A small table machine weighing 245 g needs a flat foot behind its 3 mm board, which leans back 15°. Take the middle of the board's rear face at table level as datum. The board has two notches, 6.2 mm wide and 3.4 mm high, 60.6 mm to each side. A 3 mm upright rib on the centre line rests on the foot from 130 mm back, and has a tenon 10 mm long and 3 mm deep centred 140 mm back. The machine's centre of gravity lies about 45 mm behind the datum, and a hand twists the machine sideways with up to 0.15 N m. It must not tip. Yearly need: 300.

Tipping sets the width. At 180 mm overall, the foot's edge is about 85 mm from the centre of gravity, so the weight resists with 2.4 N x 0.085 m = 0.20 N m against 0.15 N m.

An open ring of 20 mm band gives that stance for less weight than a full plate. It is laser-cut from 3 mm plywood, as a half circle of 90 mm radius behind and two flatter arcs of 110 mm toward the board.

The ends are cut square and stop 0.8 mm short of the datum (3 x tan 15°), because the leaning board meets their top edge first. A 6 mm tenon on each end enters the board's notches. The rib's slot is 10.2 x 3.2 mm, in the middle of the band. The tenons have 0.5 mm lead-ins for assembly by hand.

CAD program (OpenSCAD, mm):

```openscad
// Base ring.

$fn = 360;

PLY = 3;  // the sheets are sorted by thickness, 2.9 to 3.1
FIT = 0.2;  // a slot is so much wider than its tenon
LEAD_IN = 0.5;
LEAN = 15;
RING_X = -60;
RING_R = 90;
RING_FRONT_R = 110;
RING_W = 20;
RING_TENON_W = 6;
TAIL_TENON_L = 10;
RING_CORNER = 2;
RING_END_X = -PLY * tan(LEAN);
RING_FRONT_Y = RING_FRONT_R - RING_R;
RING_TENON_Y = sqrt(pow(RING_FRONT_R - RING_W / 2, 2) - pow(RING_END_X - RING_X, 2)) - RING_FRONT_Y;
TAIL_X = RING_X - RING_R + RING_W;  // the ring's inner edge
eps = 0.01;

// Points on an arc around c, from angle a to angle b.
function arc(c, r, a, b) =
    let (n = ceil($fn * abs(b - a) / 360))
    [for (i = [0:n]) let (t = a + (b - a) * i / n) c + r * [cos(t), sin(t)]];

// One ply long from the origin along +x, with a lead-in at both corners.
module tenon(width) {
    polygon([
        [-eps, -width / 2],
        [PLY - LEAD_IN, -width / 2],
        [PLY, -width / 2 + LEAD_IN],
        [PLY, width / 2 - LEAD_IN],
        [PLY - LEAD_IN, width / 2],
        [-eps, width / 2]
    ]);
}

// The half of the ring at +y, its inner front corner rounded.
module half_ring() {
    back_c = [RING_X, 0];
    front_c = [RING_X, -RING_FRONT_Y];
    inner_front_r = RING_FRONT_R - RING_W;
    end_a = acos((RING_END_X - RING_X) / RING_FRONT_R);
    corner_a = acos((RING_END_X - RING_CORNER - RING_X) / (inner_front_r + RING_CORNER));
    corner_c = front_c + (inner_front_r + RING_CORNER) * [cos(corner_a), sin(corner_a)];

    polygon(concat(
        arc(back_c, RING_R, 180, 90),
        arc(front_c, RING_FRONT_R, 90, end_a),
        arc(corner_c, RING_CORNER, 0, corner_a - 180),
        arc(front_c, inner_front_r, corner_a, 90),
        arc(back_c, RING_R - RING_W, 90, 180)
    ));
}

linear_extrude(PLY)
    difference() {
        for (side = [0, 1])
            mirror([0, side, 0]) {
                half_ring();
                translate([RING_END_X, RING_TENON_Y])
                    tenon(RING_TENON_W);
            }
        translate([TAIL_X - RING_W / 2, 0])
            square([TAIL_TENON_L + FIT, PLY + FIT], center = true);
    }
```
